- Magnetic circuit of a small electromagnet that pulls a pawl out of a lock disc in a prosthetic hand. It also carries the pawl.
- Datum: the pawl's pivot axis. Forward is toward the disc.
- Pawl: turns on a 2 mm pin, with a fork 3.2 mm wide round the core. Its flat underside lies 0.4 mm below the axis and reaches 26.8 mm forward. It swings down 3.5° and must let go at once when the current stops.
- Coil: 700 turns at 0.37 A, from 10.5 to 19.7 mm forward, under the pawl.
- Pawl spring: 1.8 mm outside, 5.3 mm forward, its foot 6.2 mm below the axis.
- Housing: floor 8.1 mm below, end wall 2.2 mm behind, motor 2.6 mm above. Screw holes of 1.8 mm in the floor, 21.7 mm forward and 0.1 mm behind.
- 150 a year.

The core must carry flux and drop it when the current stops, so it is ferritic stainless 430. Its shape is flat, so it is laser cut from 3 mm sheet. At 3.04 mm thick it leaves 0.08 mm on each side in the pawl's fork.

The pole faces, the foot and the rear face are ground, because they set the pawl's stop and the core's place against floor and end wall. The pole faces slope by 3.5° to meet the lowered pawl flat. The pawl lands on the middle pole only. The front one stays 0.2 mm short, and that gap keeps the pawl from sticking. The front pole is 7 mm long and lies at the pawl's far end, where the pull has the longest lever.

The coil sits on a yoke of 2.8 × 3.04 mm. Two M1.6 threads in the foot, a pressed pin hole of 1.98 mm and a drilled spring seat 4 mm deep complete it.

The model, in CadQuery:

```python
"""Magnet core. The datum, the pawl's pivot axis, is at PIVOT, not at the origin; forward is -x, up is +y, and z runs through the sheet.
The lifted pawl is the one that the magnet has drawn down, clear of the disc."""

import math
import cadquery as cq

GRIP = 0.02
CAVITY_FLOOR = 9.6
CAVITY_END = -7
IRON_T, POLES_X, YOKE_UP, SHOE_X, SHOE_H, DECK_UP = 3.04, ((-32.8, -29), (-19.6, -16.6), (-11.2, CAVITY_END)), (11.4, 14.2), -36, 1.5, 15.5
POLE_GAP = 0.2
PIVOT, PIVOT_PIN, PIVOT_R = (-9.2, 17.7), (2, 6), 2
PAWL_UNDER = 17.3
PAWL_LIFT = 3.5
PAWL_SPRING_X, PAWL_SPRING_SEAT_D, PAWL_SPRING_UP = -14.5, 1.9, (11.5, 17.8)  # its seats in core and pawl


def spun(profile, x):
    """A turned shape of corners (diameter, y), about the upright axis at x in the middle of the sheet."""
    return (
        cq.Workplane("XY", origin=(x, 0, IRON_T / 2))
        .polyline([(d / 2, y) for d, y in profile])
        .close()
        .revolve(360, (0, 0), (0, 1))
    )


PITCH = {1.6: 0.35, 2: 0.4, 2.5: 0.45, 3: 0.5}
TAP_DRILL = {1.6: 1.25, 2: 1.6, 2.5: 2.05, 3: 2.5}
SPARE = 2


def tapped(d, x, mouth, end):
    """A blind thread upward from mouth to end, with its drilled hole."""
    drill, drill_end = TAP_DRILL[d], end + SPARE * PITCH[d]
    return spun([(0, mouth), (d, mouth), (d, end), (drill, end), (drill, drill_end), (0, drill_end + 0.3 * drill)], x)


CORE_SCREWS_X = [sum(POLES_X[k]) / 2 for k in (0, 2)]
CORE_THREAD_DEEP = 3.6


def pole_face(x, under=0):
    """The point at x of the lifted pawl's underside, or so far under it."""
    lift = math.radians(PAWL_LIFT)
    return x, PIVOT[1] + (PAWL_UNDER - PIVOT[1]) / math.cos(lift) + (x - PIVOT[0]) * math.tan(lift) - under


# The lifted pawl lies on the middle pole. The foot and the rear face, which butts on the end of the lock's room, set the core in the housing.
# They and the poles are ground.
(a, b), (c, d), (e, rear) = POLES_X
top, (low, high) = PIVOT[1] + PIVOT_R, YOKE_UP
core = (
    cq.Workplane("XY")
    .polyline([
        (a, CAVITY_FLOOR), (b, CAVITY_FLOOR), (b, low), (c, low), (c, CAVITY_FLOOR), (rear, CAVITY_FLOOR),
        (rear, top), (e, top), (e, DECK_UP), (d, DECK_UP), pole_face(d), pole_face(c),
        (c, high), (b, high), pole_face(b, POLE_GAP), pole_face(SHOE_X, POLE_GAP),
        pole_face(SHOE_X, POLE_GAP + SHOE_H), (a, high - 1),
    ])
    .close()
    .extrude(IRON_T)
)
for x, y, r in ((rear, top, 0.5), (e, top, 0.5), (e, DECK_UP, 0.5), (d, DECK_UP, 0.5), (a, high - 1, 1)):
    core = core.edges("|Z").edges(cq.selectors.NearestToPointSelector((x, y, IRON_T / 2))).fillet(r)

for x in CORE_SCREWS_X:
    core = core.cut(tapped(1.6, x, CAVITY_FLOOR, CAVITY_FLOOR + CORE_THREAD_DEEP))

core = core.cut(cq.Workplane("XY").center(*PIVOT).circle((PIVOT_PIN[0] - GRIP) / 2).extrude(IRON_T))

spring_seat = spun(
    [
        (0, DECK_UP),
        (PAWL_SPRING_SEAT_D, DECK_UP),
        (PAWL_SPRING_SEAT_D, PAWL_SPRING_UP[0]),
        (0, PAWL_SPRING_UP[0] - 0.3 * PAWL_SPRING_SEAT_D),
    ],
    PAWL_SPRING_X,
)
core = core.cut(spring_seat)

result = core
```
